A pallet robot's platform needs a top surface that takes the pallet and closes the opening in the deck when the platform is down. The opening is 866 × 786 mm with 43 mm corner radii, and the gap around must be too narrow for a finger over the whole lift. Measured from the centre, the frame below has edge beams 50 mm wide at y ±363, and cross beams at x 0 (50 wide) and ±353 (150 wide), all level. Round them the frame carries a skirt of 2 mm sheet, 860 × 780 mm outside with 40 mm corner radii. Its top is level with the beams, and it reaches 67 mm down, so it is still in the opening when the platform has risen its 60 mm. The pallet's three runners stand at x 0 and ±350 and bring 800 kg. The edge beams have M5 threads at x 0 and ±330. Pallets are drawn over the surface at times, so it must be smooth. It comes off for service. 30 a year.

Every runner stands over a cross beam, so the load goes straight down through the plate and hardly bends it. That allows aluminium: 5 mm of 5052 at 860 × 780 mm weighs 9 kg, and one person can lift it off, where steel would weigh 26.

The fixings set the thickness. Countersunk M5 screws keep the top smooth, and their sinks are 2.85 mm deep. A 3 mm plate would leave almost nothing under the heads; 5 mm leaves more than 2.

The outline follows the opening with a 3 mm gap all round, corners included at 40 mm radius. That makes it flush with the skirt, which keeps the gap at 3 mm as the platform rises; the plate alone would leave the opening after 5 mm. It is laser-cut, then drilled and countersunk for six screws, three along each edge beam.

The part in OpenSCAD (millimetres):

```openscad
// Hatch.

$fn = 96;

DECK_T = 5;
SKIN_T = 2;
HATCH_L = 860;
HATCH_W = 780;
HATCH_R = 40;
BEAM_H = 50;
CLEAR_5 = 5.5;  // ISO 273 clearance hole
PLATFORM_BEAM_Y = HATCH_W / 2 - SKIN_T - BEAM_H / 2;
HATCH_SCREWS_X = [-330, 0, 330];
SINK_D = 11.2;  // ISO 10642 M5
SIDES = [1, -1];  // left and right, or front and rear
HATCH_SCREWS = [for (s = SIDES, x = HATCH_SCREWS_X) [x, s * PLATFORM_BEAM_Y]];
eps = 0.01;

module rounded_rectangle(l, w, r) {
    offset(r = r)
        square([l - 2 * r, w - 2 * r], center = true);
}

module countersinks(places) {
    for (p = places)
        translate([p[0], p[1], 0]) {
            translate([0, 0, -1])
                cylinder(h = DECK_T + 2, d = CLEAR_5);
            // 90 degree countersink
            translate([0, 0, DECK_T - SINK_D / 2])
                cylinder(h = SINK_D / 2 + eps, r1 = 0, r2 = SINK_D / 2 + eps);
        }
}

difference() {
    linear_extrude(height = DECK_T)
        rounded_rectangle(HATCH_L, HATCH_W, HATCH_R);
    countersinks(HATCH_SCREWS);
}
```
